Around the right half of a mower deck, a flexible curtain closes the gap between the metal wall and the grass. From the rear centreline the wall runs 138 mm outward, 164 mm forward at 45 degrees, 89 mm straight ahead and 208 mm back in toward the nose (177 mm inward, 109 mm forward), with 13 mm outside corner radii. M4 threads lie 10 mm below its top: three at 52 mm pitch, five at 30, three at 26 and seven at 28, centred 66, 86, 45 and 103 mm along those runs. Metal strips 14 mm high and 2 mm thick clamp the curtain there. The wall is 34 mm deep, and the knives turn 29 mm below its top, 5 mm inside it. At the lowest setting the wall's edge is 10 mm off the lawn. A castor tyre sweeps within 14 mm of the last run. Five are needed a year, for sun and wet.

The danger is rubber folding into the knives, so the metal wall does the guarding and the curtain hangs only 5 mm below it. That makes it 39 mm high from the wall's top. Folded under the 4 mm wall, such a short lip hardly reaches past it, and at the lowest setting it still clears the lawn by 5 mm.

I choose 3 mm EPDM, which withstands sun and water and bends by hand round the 13 mm corners. So it is cut as one flat strip with eighteen 4.5 mm holes and needs no mould. With clamp strip and screw heads it stands about 7 mm off the wall, clear of the castor.

It stops 0.5 mm short of the centreline, where the other half begins, and 4 mm short of the wall's front end.

The part in build123d (millimetres):

```python
"""Right skirt. Origin: on the centreline, 74 mm behind the wall's rear run, at the height of the screws; x runs outward, y forward, z up."""

from math import atan2, tan
from build123d import *

CLEAR = {3: 3.4, 4: 4.5, 5: 5.5, 6: 6.6, 8: 9, 10: 11}
NOTCH = (77, 388)
DECK_SIDE = [(138, 74), (254, 190), (254, 279), NOTCH]
DECK_RIM = [(0, DECK_SIDE[0][1]), *DECK_SIDE]
WALL_T = 4
WALL_R = 9
SKIRT_H, SKIRT_T, SKIRT_SHORT, SKIRT_SCREW_DROP = 39, 3, (4, 0.5), 10
SKIRT_ROWS = {"Back": (0, 66, 3, 52), "Rear": (1, 86, 5, 30), "Side": (2, 45, 3, 26), "Front": (3, 103, 7, 28)}


def legs(line, t, r):
    """The straights of a sheet whose one face follows the line and whose thickness lies to the left of it: start, end, turn that follows."""
    points = [Vector(*p) for p in line]
    ways = [(b - a).normalized() for a, b in zip(points, points[1:])]
    turns = [atan2(u.cross(v).Z, u.dot(v)) for u, v in zip(ways, ways[1:])] + [0]
    backs = [0] + [(r + t * (turn > 0)) * tan(abs(turn) / 2) for turn in turns]
    return [(points[k] + way * backs[k], points[k + 1] - way * backs[k + 1], turns[k]) for k, way in enumerate(ways)]


def folded(line, t, r, plane=Plane.XY):
    """The section of that sheet, bent with inside radius r."""
    straights = legs(line, t, r)
    left = [(b - a).normalized().rotate(Axis.Z, 90) * t for a, b, _ in straights]
    with BuildSketch(plane) as section:
        with BuildLine():
            for across in (0, 1):
                for k, (a, b, turn) in enumerate(straights):
                    Line(a + left[k] * across, b + left[k] * across)
                    if turn:
                        TangentArc(b + left[k] * across, straights[k + 1][0] + left[k + 1] * across, tangent=b - a)
            Line(straights[0][0], straights[0][0] + left[0])
            Line(straights[-1][1], straights[-1][1] + left[-1])
        make_face()
    return section.sketch


def at(origin, z=(0, 0, 1), x=None):
    """A place: where a piece's origin lies, and where its z and x point."""
    return Plane(origin, x_dir=x or ((0, 1, 0) if abs(z[0]) > 0.9 else (1, 0, 0)), z_dir=z).location


def skirt_row(name):
    """The middle of a row of skirt screws on the right wall: z points out of the wall, x along it."""
    edge, middle, _, _ = SKIRT_ROWS[name]
    a, b = (Vector(*p) for p in DECK_RIM[edge:edge + 2])
    way = (b - a).normalized()
    return at(a + way * middle, (way.Y, -way.X, 0), tuple(way))


def row_offsets(name):
    _, _, count, pitch = SKIRT_ROWS[name]
    return [(k - (count - 1) / 2) * pitch for k in range(count)]


SKIRT_THREADS = [skirt_row(name) * Pos(u, 0) for name in SKIRT_ROWS for u in row_offsets(name)]
FRONT_WAY = (Vector(*NOTCH) - Vector(*DECK_SIDE[2])).normalized()
SKIRT = [tuple(Vector(*NOTCH) - FRONT_WAY * SKIRT_SHORT[0])[:2], *DECK_SIDE[2::-1], (SKIRT_SHORT[1], DECK_SIDE[0][1])]
side = 1

with BuildPart() as skirt:
    extrude(folded(SKIRT, SKIRT_T, WALL_R + WALL_T, Plane.XY.offset(SKIRT_SCREW_DROP)), SKIRT_H, dir=(0, 0, -1))
    with BuildSketch(*SKIRT_THREADS):
        Circle(CLEAR[4] / 2)
    extrude(amount=SKIRT_T, mode=Mode.SUBTRACT)
    if side < 0:
        mirror(about=Plane.YZ, mode=Mode.REPLACE)

result = skirt.part
```
